The sixth axis of a robot arm is driven by a motor at the elbow. This gear sits on the rear of the innermost drive shaft and meshes with the motor's pinion. Measure from the shaft's shoulder, rearward.

- Shaft: involute spline of module 1 with 15 teeth, 17 mm outside, from 11 to 25 mm. A circlip groove begins at 25 mm.
- A surrounding tube with a 26 mm bore ends at 5 mm and turns at another speed.
- Pinion: module 2, 24 teeth, axis 60 mm away, toothed from 8 to 24 mm. The gear must turn at two thirds of its speed.
- Load: 24 N m at peak and up to 2,670 rpm, both ways, in grease.
- Quantity: 3,000 a year.

Two thirds of the pinion's speed means 36 teeth, and at module 2 that fits the 60 mm centre distance. The tooth force is 24 N m / 36 mm = 670 N, light for hardened teeth that mesh over 15 mm, from 9 to 24 mm.

The awkward point is the tube that ends 5 mm behind the shoulder. A slim hub, 22 mm across, reaches into its 26 mm bore with 2 mm to spare all round. The teeth begin at 9 mm, so they stay 4 mm clear of the tube's end. The whole gear is 25 mm long and fills the space between shoulder and circlip.

It is small enough to turn from 16MnCr5 bar. The spline is broached right through, with 0.04 mm allowed because the bore closes in the quench. The teeth are hobbed 0.09 mm thin, so that the mesh keeps some backlash after they grow and run out in the quench. The gear is then case-hardened.

The part in CadQuery (millimetres):

```python
"""J6 gear. z runs rearward, and the shaft's shoulder is at z = 1068."""

import math
import cadquery as cq

CHAMFER = 0.5
QUENCH_PLAY = 0.04  # more in the splined bores of hardened gears, which close in the quench
BACKLASH = 0.09
SPLINE = 15  # teeth
MINOR = SPLINE - 2

m, z = 2, 36
TIP = m * (z + 2)
HUB = 22
START, SHOULDER, END = 1068, 1077, 1093


def polar(r, angle):
    return r * math.cos(math.radians(angle)), r * math.sin(math.radians(angle))


def flank(m, z, backlash, tip=1.0, chords=2):
    """One flank of a hobbed tooth gap as (radius, degrees from the gap's middle): root, top of the fillet, then the involute."""
    pitch_r, alpha = m * z / 2, math.radians(20)
    base, root = pitch_r * math.cos(alpha), pitch_r - 1.25 * m

    def gap(r):
        roll = math.acos(min(base / r, 1))
        return math.degrees((math.pi * m / 2 + backlash) / (2 * pitch_r) + math.tan(roll) - roll - math.tan(alpha) + alpha)

    foot, top = root + 0.35 * m, pitch_r + tip * m
    start = max(foot, base)
    involute = [(r, gap(r)) for r in (start + (top - start) * k / chords for k in range(chords + 1))]
    return [(root, gap(foot) - math.degrees(0.27 * m / root))] + [(foot, gap(foot))] * (foot < base) + involute


def toothed(sketch, m, z, backlash, tip=1.0):
    """Draws the outline of involute teeth, with a gap on +x."""
    side, pitch = flank(m, z, backlash, tip), 360 / z
    for k in range(z):
        root, foot, middle, top = [polar(r, k * pitch + a) for r, a in side]
        sketch = sketch.lineTo(*root) if k else sketch.moveTo(*root)
        sketch = sketch.lineTo(*foot).threePointArc(middle, top)
        root, foot, middle, top = [polar(r, (k + 1) * pitch - a) for r, a in side]
        sketch = sketch.lineTo(*top).threePointArc(middle, foot).lineTo(*root)
    return sketch.close()


def spline_bore(z, play=0):
    """The corners of a broached spline."""
    side = flank(1, z, -play, 1.15, 4)
    return [polar(r, 360 * k / z + a) for k in range(z) for r, a in side + [(r, 360 / z - a) for r, a in side[::-1]]]


# The turned blank, as (radius, z)
blank = (
    cq.Workplane("XZ")
    .polyline([
        (HUB / 2 - CHAMFER, START),
        (HUB / 2, START + CHAMFER),
        (HUB / 2, SHOULDER),
        (TIP / 2 - CHAMFER, SHOULDER),
        (TIP / 2, SHOULDER + CHAMFER),
        (TIP / 2, END - CHAMFER),
        (TIP / 2 - CHAMFER, END),
        (MINOR / 2 + CHAMFER, END),
        (MINOR / 2, END - CHAMFER),
        (MINOR / 2, START + CHAMFER),
        (MINOR / 2 + CHAMFER, START),
    ])
    .close()
    .revolve(360, (0, 0, 0), (0, 1, 0))
)

# The hobbed tooth gaps
gaps = toothed(
    cq.Workplane("XY", origin=(0, 0, SHOULDER)).circle(m * (z + 3) / 2),
    m, z, BACKLASH, 1.1,
).extrude(END - SHOULDER)

# The broached spline
broach = (
    cq.Workplane("XY", origin=(0, 0, START))
    .polyline(spline_bore(SPLINE, QUENCH_PLAY))
    .close()
    .extrude(END - START)
)

result = blank.cut(gaps).cut(broach)
```
